Design the wheel that takes one wrist motor's drive onto a hollow shaft in a robot's elbow. Measure from the circlip that holds the wheel on its rear side.

The shaft is 28 mm, with a 6 × 6 × 16 key centred at 12 and 2.5 proud. A spacer ring of 35 mm outside diameter takes the thrust at 25. The motor's pinion has 13 teeth of module 1.25, shifted +0.3, at 64.375 mm centres; its teeth lie from −1 to 15. The ratio should be close to 7.

Another gear turns 6 mm behind the circlip face. From 22 on, a larger wheel leaves only a 47 mm bore round the shaft. Peak torque is 50 N m, both ways, at up to 650 rpm, in oil. The wheel must slide on from the rear by hand. Yearly need: 300.

The centres and the module fix the sum of teeth at 103, so the wheel has 90 and the ratio is 6.92. A shift of −0.3 balances the pinion's +0.3 and keeps the centres. The tip comes to 114.25 mm.

The rim is a plain 14 mm disc, and the pinion's 16 mm face overlaps it on both sides. At peak the teeth carry 50 / 0.056 = 890 N, about 64 N per millimetre of face. I use 16MnCr5, turned, hobbed, case-hardened and ground, so that the flanks last through constant reversals.

A 40 mm hub on the front side reaches the spacer ring at 25. It enters the neighbour's 47 mm bore with 3.5 mm to spare all round. The whole 25 mm length guides the wheel on the shaft, and the bore is ground for a close sliding fit.

The bore runs straight through, so the keyway is broached. Key pressure is about 140 MPa at peak.

The model, in CadQuery:

```python
"""Bend wheel. Z runs forward along the shaft; the circlip's face, from which the brief measures, is at z = 208."""

import math
import cadquery as cq

MOTOR_BACKLASH = 0.04
EDGE = 0.5


def keyway_top(width, sunk, shaft):
    return shaft / 2 + width - sunk + 0.3


PRESSURE_ANGLE = math.radians(20)


def tip(module, teeth, shift):
    return module * (teeth + 2 + 2 * shift)


def gap_flank(module, teeth, shift, backlash):
    """(radius, angle from the gap's middle) from the root to just past the tip."""
    m, pitch = module, module * teeth / 2
    base, root, top = pitch * math.cos(PRESSURE_ANGLE), pitch + m * (shift - 1.25), pitch + m * (shift + 1.05)

    def involute(r):
        a = math.acos(min(1, base / r))
        return math.tan(a) - a

    half = (m * (math.pi / 2 - 2 * shift * math.tan(PRESSURE_ANGLE)) + backlash) / (2 * pitch)
    start = max(base, root + 0.2 * m)
    return [(r, half + involute(r) - involute(pitch)) for r in (root, start, 0.55 * start + 0.45 * top, top)]


def spur_gaps(module, teeth, shift, backlash, z0, z1):
    flank = gap_flank(module, teeth, shift, backlash)
    left = [(r * math.cos(a), r * math.sin(a)) for r, a in flank]
    right = [(x, -y) for x, y in left]
    gap = (
        cq.Workplane("XY", origin=(0, 0, z0))
        .moveTo(*right[0])
        .lineTo(*left[0])
        .lineTo(*left[1])
        .threePointArc(left[2], left[3])
        .lineTo(flank[-1][0] + module / 2, 0)
        .lineTo(*right[3])
        .threePointArc(right[2], right[1])
        .close()
        .extrude(z1 - z0)
        .val()
    )
    return cq.Workplane("XY").polarArray(0, 0, 360, teeth).eachpoint(lambda loc: gap.moved(loc))


HOUSING_FRONT = 250
FIRST_WHEEL = (1.25, 90, -0.3)  # module, teeth, shift
MIDDLE_TEETH = (208, 222)
SHAFT_REAR_SEAT = HOUSING_FRONT - 4
BEND_TRACK = (30, 35, 13)
BEND_HUB_END = SHAFT_REAR_SEAT - BEND_TRACK[2]
KEY_WIDTH, KEY_SUNK = 6, 3.5  # DIN 6885 A, square
BEND_SHAFT = 28
BEND_HUB = 40

# Toothed disc, hub and bore
wheel = (
    cq.Workplane("XY", origin=(0, 0, MIDDLE_TEETH[0]))
    .circle(tip(*FIRST_WHEEL) / 2)
    .extrude(MIDDLE_TEETH[1] - MIDDLE_TEETH[0])
    .edges("%CIRCLE")
    .chamfer(EDGE)
    .faces(">Z")
    .workplane()
    .circle(BEND_HUB / 2)
    .extrude(BEND_HUB_END - MIDDLE_TEETH[1])
    .faces(">Z")
    .workplane()
    .hole(BEND_SHAFT)
)
wheel = wheel.faces(">Z").edges().chamfer(EDGE)
wheel = wheel.faces("<Z").edges(cq.selectors.RadiusNthSelector(0)).chamfer(EDGE)

wheel = wheel.cut(spur_gaps(*FIRST_WHEEL, MOTOR_BACKLASH, *MIDDLE_TEETH))

top = keyway_top(KEY_WIDTH, KEY_SUNK, BEND_SHAFT)
keyway = (
    cq.Workplane("XY", origin=(0, 0, MIDDLE_TEETH[0]))
    .center(top / 2, 0)
    .rect(top, KEY_WIDTH)
    .extrude(BEND_HUB_END - MIDDLE_TEETH[0])
)

result = wheel.cut(keyway)
```
